An upright 8 mm shaft needs a bearing support across two parallel beams, and this part is that support. From the shaft's axis, the beams' centre lines lie 44 mm to each side; they are 10 mm wide and their tops are level. The ball bearing, 8 × 22 × 7 mm, goes in from below and ends flush with the beams' tops. Two light tubes, 10 mm wide, run parallel to the beams at 12.5 mm each side. Their undersides are 10 mm above the beams, and they must be held down here. One of the shafts is a jack's screw, which pushes up or pulls down with up to 550 N. The support works indoors. Two are made a year.

The light tubes set the thickness: a 10 mm plate fills the space between them and the beams. I saw it from 6061 flat bar, 98 × 44 mm, so that it covers both beams. The bores, bolt holes and threads are cut in one set-up.

The seat is 7 mm deep and leaves a 3 mm lip with a 19 mm opening, which takes the upward thrust. Downward pull needs a retainer. Two M4 screws sit 14.5 mm from the axis, and their 9 mm washers overlap the bearing's outer ring by 1 mm. Four 4.2 mm holes take the bolts to the beams, and two more M4 threads hold the light tubes.

At 550 N over the 88 mm span, the 22 mm of width left beside the bearing sees 550 × 88 / 4 / 367 = 33 MPa.

CAD program (OpenSCAD, mm):

```openscad
// Shaft steady. Lies across the beams. Its bearing goes in from below, and takes the shaft's thrust, up or down.

$fn = 96;
eps = 0.01;

T = 15;  // gap between the light tubes; also the depth of the seat's cutter
H = T / 2;
LIGHT = 10;  // width of the light tubes and of the beams, and the plate's thickness
CLEAR_4 = 4.2;  // clearance hole
LEAD_IN = 0.3;  // chamfer on seats, bushes and shaft ends
HIP_HALF = 39;  // from the shaft's axis to the beams' inner faces
BEAM_E = HIP_HALF + LIGHT / 2;
MOTOR_Y = 122;
RISER_E = H + LIGHT / 2;
RISER_SCREW_Y = [29, MOTOR_Y + 13];
STEADY_HALF = 22;
STEADY_BOLTS = 16;
RETAINER_R = 14.5;
// ball bearing 608
SMALL_BEARING_D = 22;
SMALL_BEARING_WIDTH = 7;
SMALL_BEARING_SHOULDER = 19;
SEAT_PRESS = 0.02;  // N7; the shafts are j6 in the inner rings
LEGS = [1, -1];  // right, left
ENDS = [-1, 1];  // rear, front

// Its cutter, from z = 0 up through a block.
module bearing_seat(d, width, shoulder) {
    seat = (d - SEAT_PRESS) / 2;
    rotate_extrude()
        polygon([
            [0, -eps],
            [seat + LEAD_IN, -eps],
            [seat + LEAD_IN, 0],
            [seat, LEAD_IN],
            [seat, width],
            [shoulder / 2, width],
            [shoulder / 2, T],
            [0, T]
        ]);
}

// Bolts to the beams; tapped holes for the bearing's retainers and the light tubes.
module steady_holes() {
    for (k = LEGS) {
        for (s = ENDS)
            translate([k * BEAM_E, s * STEADY_BOLTS])
                circle(d = CLEAR_4);
        for (spot = [[k * RETAINER_R, 0], [k * RISER_E, RISER_SCREW_Y[1] - MOTOR_Y]])
            translate(spot)
                circle(d = 4);
    }
}

difference() {
    linear_extrude(height = LIGHT)
        difference() {
            square([2 * (HIP_HALF + LIGHT), 2 * STEADY_HALF], center = true);
            steady_holes();
        }
    bearing_seat(SMALL_BEARING_D, SMALL_BEARING_WIDTH, SMALL_BEARING_SHOULDER);
}
```
